- Job: the moving half of a hinge in a small desk-crawling robot. It joins a servo's horn to the next link.
- Datum: hinge axis along y through the origin; x toward the next link, z up.
- Next link: flat 52 mm square face at x = 36, centred at z = -8; four M3 bolts on a 30 mm square.
- Horn: 21 mm disc lying on the outside at y = 26, with an 8.8 mm hub pointing inward. Two 2 mm tapping screws at z = ±7.5. The horn is fitted from outside.
- Idle pivot: M3 thread on the axis; its shoulder bears at y = -24, its nut sits outside.
- A neighbour may grip both sides at y = ±26 with M3 bolts at x = 29.5, z = 13.5 and -21.5.
- The servo turns inside, ±90°. At full fold it reaches 33.1 mm from the axis toward the next link.
- Leads with 9 x 3 mm plugs pass through to the next link.
- Loads: 0.40 N m from the horn; 20 N hand squeeze at the axis.
- Indoors; 300 a year.

Two arms and a face make a U, so I laser-cut it from 2 mm 5052-H32 and bend it twice at 2 mm inside radius. The face's inner side then lies at 34 mm, clear of the servo's 33.1 mm.

The squeeze sets the thickness. Across the middle of the face, the window for the leads leaves 8 mm of metal, and 20 N x 35 mm gives 131 MPa if shared evenly, under the 160 MPa yield. Sheet of 1.5 mm would give about 230 MPa.

Each arm is two bars running into a round head of 10.5 mm radius, the size of the horn. A 9 mm hole passes the hub, and 1.6 mm pilots let the horn screws form their own thread. The idle hole is a close 3.1 mm, to locate the pivot.

The face has a cross-shaped window for leads, leaving four corner pads for the bolts. It stops 3.2 mm short of each bend so that flat metal rests on the die. Holes that must line up are drilled after bending.

CAD program (FreeCAD, mm):

```python
"""Fork. Its plate lies toward +x and its horn arm on +y."""

import math
import FreeCAD as App
import Part
from FreeCAD import Vector

SHEET = 2
BEND_R = 2  # one thickness, the least for 5052
BEND_LAND = 3.2  # flat metal between a bend and a window, which lies on the die's shoulder
M3_CLEAR, M3_CLOSE = 3.3, 3.1  # a screw in close holes locates what it joins
LEAD_IN = 0.3
FACE = 52  # side of the square joining face
HALF_LENGTH = 36  # axis to the joining face
FACE_Z = -8  # the face's centre lies below the axis
TOP, BOTTOM = FACE_Z + FACE / 2, FACE_Z - FACE / 2
PLATE_X = HALF_LENGTH - SHEET  # inner side of an end plate
BEND_X = PLATE_X - BEND_R  # where the arms run into their bends
JOIN_PITCH = 30
JOIN_HOLES = [(y * JOIN_PITCH / 2, FACE_Z + z * JOIN_PITCH / 2) for z in (1, -1) for y in (-1, 1)]
CROSS_LONG, CROSS_WIDE, WINDOW_R = 44, 20, 2  # the cross-shaped window of an end plate
CROSS_SPAN = FACE - 2 * (SHEET + BEND_R + BEND_LAND)  # across the fork it ends short of the bends
HEAD_R = 10.5
UPPER_KNEE_X, LOWER_KNEE_X = 17, 17.5
HEEL_Z = -30.5  # the lower edge where it enters the bend
BAR_SLOPE = (TOP - HEAD_R) / (BEND_X - UPPER_KNEE_X)
THROAT_Z = 6  # half the window's height beside the head
THROAT_UPPER_X, THROAT_LOWER_X, WINDOW_X, WINDOW_LOW_Z = 19, 20, BEND_X - BEND_LAND, -18.5
BOLT_X = 29.5
UPPER_BOLT_Z, SIDE_BOLT_Z = 13.5, -21.5
SIDE_HOLES = [(BOLT_X, UPPER_BOLT_Z), (BOLT_X, SIDE_BOLT_Z)]
HUB_HOLE = 9
HORN_SCREW_R = 7.5
HORN_PILOT = 1.6


def folded(inset):
    """A block with rounded bends, its sides inset from the outer side of the sheet."""
    start = -HEAD_R - 1  # beyond the heads
    end, half = HALF_LENGTH - inset, FACE / 2 - inset
    block = Part.makeBox(end - start, 2 * half, FACE, Vector(start, -half, BOTTOM))
    bends = [e for e in block.Edges if e.BoundBox.ZLength > 1 and e.CenterOfMass.x > 0]
    return block.makeFillet(BEND_R + SHEET - inset, bends)


def side_prism(points, arc_middle):
    """Extrudes an (x, z) outline across the fork; an arc closes it."""
    corners = [Vector(x, -FACE, z) for x, z in points]
    middle = Vector(arc_middle[0], -FACE, arc_middle[1])
    arc = Part.Arc(corners[-1], middle, corners[0]).toShape()
    outline = Part.Wire(Part.makePolygon(corners).Edges + [arc])
    return Part.Face(outline).extrude(Vector(0, 2 * FACE, 0))


def side_view():
    """Side view of a truss arm, from its head to its bend, with the end plate."""
    return side_prism(
        [
            (0, HEAD_R),
            (UPPER_KNEE_X, HEAD_R),
            (BEND_X, TOP),
            (HALF_LENGTH, TOP),
            (HALF_LENGTH, BOTTOM),
            (BEND_X, BOTTOM),
            (BEND_X, HEEL_Z),
            (LOWER_KNEE_X, -HEAD_R),
            (0, -HEAD_R),
        ],
        (-HEAD_R, 0),
    )


def arm_window():
    """The window of the arms, which leaves a ring around the head."""
    window_top = THROAT_Z + BAR_SLOPE * (WINDOW_X - THROAT_UPPER_X)
    ring_r = HEAD_R + 0.5
    ring_x = math.sqrt(ring_r**2 - THROAT_Z**2)
    window = side_prism(
        [
            (ring_x, -THROAT_Z),
            (THROAT_LOWER_X, -THROAT_Z),
            (WINDOW_X, WINDOW_LOW_Z),
            (WINDOW_X, window_top),
            (THROAT_UPPER_X, THROAT_Z),
            (ring_x, THROAT_Z),
        ],
        (ring_r, 0),
    )
    return window.makeFillet(0.8, [e for e in window.Edges if e.BoundBox.YLength > 1])


def cross_window():
    """The window of an end plate."""
    bars = [
        Part.makeBox(SHEET, wide, high, Vector(PLATE_X, -wide / 2, FACE_Z - high / 2))
        for wide, high in ((CROSS_SPAN, CROSS_WIDE), (CROSS_WIDE, CROSS_LONG))
    ]
    cross = bars[0].fuse(bars[1]).removeSplitter()
    return cross.makeFillet(WINDOW_R, [e for e in cross.Edges if e.BoundBox.XLength > 1])


def heel(outer_y):
    """The wedge that an arm's slanted lower edge takes out of its bend."""
    way, sections = math.copysign(1, outer_y), []
    for k in range(5):
        turn = math.radians(90 * k / 4)
        radial = Vector(math.sin(turn), way * math.cos(turn), 0)
        edge = Vector(BEND_X, outer_y - way * (BEND_R + SHEET), HEEL_Z + (BOTTOM - HEEL_Z) * k / 4)
        inner, outer, down = edge + radial * (BEND_R - 0.5), edge + radial * (BEND_R + SHEET + 0.5), Vector(0, 0, BOTTOM - 1 - edge.z)
        sections.append(Part.makePolygon([inner, outer, outer + down, inner + down, inner]))
    return Part.makeLoft(sections, True, False, False, 8)


fork = folded(0).cut(folded(SHEET))
fork = fork.common(side_view())
fork = fork.cut(arm_window())
for outer_y in (-FACE / 2, FACE / 2):
    fork = fork.cut(heel(outer_y))
fork = fork.cut(cross_window())

holes = [Part.makeCylinder(M3_CLEAR / 2, SHEET, Vector(PLATE_X, y, z), Vector(1, 0, 0)) for y, z in JOIN_HOLES]
for x, z in SIDE_HOLES:
    holes.append(Part.makeCylinder(M3_CLEAR / 2, 2 * FACE, Vector(x, -FACE, z), Vector(0, 1, 0)))
for z in (HORN_SCREW_R, -HORN_SCREW_R):
    holes.append(Part.makeCylinder(HORN_PILOT / 2, 2 * FACE, Vector(0, -FACE, z), Vector(0, 1, 0)))
holes.append(Part.makeCylinder(M3_CLOSE / 2, SHEET, Vector(0, -FACE / 2, 0), Vector(0, 1, 0)))
holes.append(Part.makeCylinder(HUB_HOLE / 2, SHEET, Vector(0, FACE / 2, 0), Vector(0, -1, 0)))
holes.append(Part.makeCone(HUB_HOLE / 2 + LEAD_IN, HUB_HOLE / 2, LEAD_IN, Vector(0, FACE / 2, 0), Vector(0, -1, 0)))
for hole in holes:
    fork = fork.cut(hole)

result = fork.removeSplitter()
Part.show(result)
```
